- Holds down the right front of a box's lid. A finger swings it outward, to the right, to release.
- Datum: pivot axis on the box front; x to the right, y up.
- Pivot: countersunk screw of 2.5 mm, with a 90 degree head 5 mm across.
- Catch on the lid: a round spacer 4.5 mm in diameter at x = 1.5, y = 25.5 with the lid shut, under a 6 mm screw head.
- The part runs on a disc spring 8 mm across, 1.2 mm off the wood. The catch head's underside is 3.5 mm off the wood.
- It must draw the lid down its last millimetre, follow 0.18 mm of seasonal movement, and not creep open.
- Pull: 25 N upward at the catch.
- It must free the lid within 45 degrees, and never reach past the box's end at x = 38.5.
- Salt air, bare fingers. 300 a year; no dies.

Free-cutting brass stands the sea air and mills cleanly, and milling gives rounded front edges without a die. At 2 mm thick the hook keeps 0.3 mm of play under the catch head.

The bill's inner edge is a cam, an arc centred 3.5 mm left of the pivot. It leads in by about 1 mm. Its 7.8 degree slope holds by friction above 0.14, and 4 degrees of overrun give 0.24 mm for the wood's movement. About 21 degrees of swing frees the lid.

The throat is 6 mm wide, for the spacer and the cutter. The loop round it is 3 mm wide and sees about 80 MPa at 25 N, below the yield of even soft brass. The 8 mm boss matches the spring and is countersunk for the screw. The shank is 4 mm wide. The bill thins to 0.9 mm at a tip 0.7 mm wide, so it isn't feathered. The longest reach is 30.6 mm, inside the box's end.

The part in CadQuery (millimetres):

```python
"""Right hook, pivot at the origin and shank along y; its back, on z = 0, is 1.2 off the wood. Latched, it leans 3 degrees to the right."""

from math import atan2, cos, hypot, radians, sin, sqrt
import cadquery as cq

PIVOT_DROP = 15
CATCH_OUT, CATCH_RISE = 1.5, 10.5  # outboard of the pivot, above the seam
REACH = hypot(CATCH_OUT, PIVOT_DROP + CATCH_RISE)
PIVOT_D = 2.5
SPACER_D = 4.5
HOOK_T, HOOK_R = 2, 1  # thickness, round on the front edges
BOSS_D, BOSS_HOLE, SHANK_W = 8, 2.7, 4
THROAT_R, LOOP_R = 3, 6
LATCHED = 3
CLEAR = 40
CAM_E = 3.5  # the bill's inner edge is an arc about (-CAM_E, 0): a self-locking cam that draws the lid down its last millimetre
OVERRUN = 4  # degrees that the cam runs on past the latched catch, to take up 0.24 of slack
CATCH_AT = atan2(CATCH_OUT, PIVOT_DROP + CATCH_RISE) - radians(LATCHED)  # from the shank to the latched catch
CAM_R = hypot(REACH * sin(CATCH_AT) + CAM_E, REACH * cos(CATCH_AT)) + SPACER_D / 2
CAM_END = atan2(REACH * cos(CATCH_AT), REACH * sin(CATCH_AT) + CAM_E) - radians(OVERRUN)
THROAT_X, THROAT_Y = (CAM_R - THROAT_R) * cos(CAM_END) - CAM_E, (CAM_R - THROAT_R) * sin(CAM_END)
TIP_X, TIP_W, TIP_T, TAPER_L = -8, 0.7, 0.9, 7
TIP_Y = sqrt(CAM_R**2 - (TIP_X + CAM_E) ** 2)
ROOT_R = 0.8  # inside corners of the shank


def cam_point(radius, turn):
    """Point about the cam's centre, turn degrees on from the cam's end."""
    angle = CAM_END + radians(turn)
    return radius * cos(angle) - CAM_E, radius * sin(angle)


side = SHANK_W / 2
boss_y = sqrt((BOSS_D / 2) ** 2 - side**2)  # where the shank leaves the boss
loop_y = THROAT_Y - sqrt(LOOP_R**2 - (side - THROAT_X) ** 2)  # where it meets the loop

hook = (
    cq.Workplane("XY")
    .moveTo(-side, boss_y)
    .threePointArc((0, -BOSS_D / 2), (side, boss_y))
    .lineTo(side, loop_y)
    .threePointArc((THROAT_X + LOOP_R, THROAT_Y), (THROAT_X, THROAT_Y + LOOP_R))
    .tangentArcPoint((TIP_X, TIP_Y + TIP_W), relative=False)
    .lineTo(TIP_X, THROAT_Y)
    .lineTo(-side, THROAT_Y)
    .close()
    .extrude(HOOK_T)
    .edges("|Z")
    .filter(lambda e: 0 < e.Center().y < THROAT_Y - THROAT_R)
    .fillet(ROOT_R)
    .faces(">Z")
    .edges()
    .fillet(HOOK_R)
)

# a curved slot with the same rounded rim
inner_r = CAM_R - 2 * THROAT_R
throat = (
    cq.Workplane("XY")
    .circle(2 * REACH)
    .moveTo(*cam_point(CAM_R, CLEAR))
    .threePointArc(cam_point(CAM_R, CLEAR / 2), cam_point(CAM_R, 0))
    .tangentArcPoint(cam_point(inner_r, 0), relative=False)
    .threePointArc(cam_point(inner_r, CLEAR / 2), cam_point(inner_r, CLEAR))
    .tangentArcPoint(cam_point(CAM_R, CLEAR), relative=False)
    .close()
    .extrude(HOOK_T)
    .faces(">Z")
    .edges()
    .filter(lambda e: e.radius() < CAM_R + 1)
    .fillet(HOOK_R)
)

# the bill thins toward its tip
taper = (
    cq.Workplane("XZ", origin=(0, THROAT_Y, 0))
    .polyline([(TIP_X, TIP_T), (TIP_X + TAPER_L, HOOK_T), (TIP_X, HOOK_T)])
    .close()
    .extrude(-LOOP_R)
)

result = (
    hook.intersect(throat)
    .cut(taper)
    .copyWorkplane(cq.Workplane("XY", origin=(0, 0, HOOK_T)))
    .pushPoints([(0, 0)])
    .cskHole(BOSS_HOLE, 2 * PIVOT_D, 90)
)
```
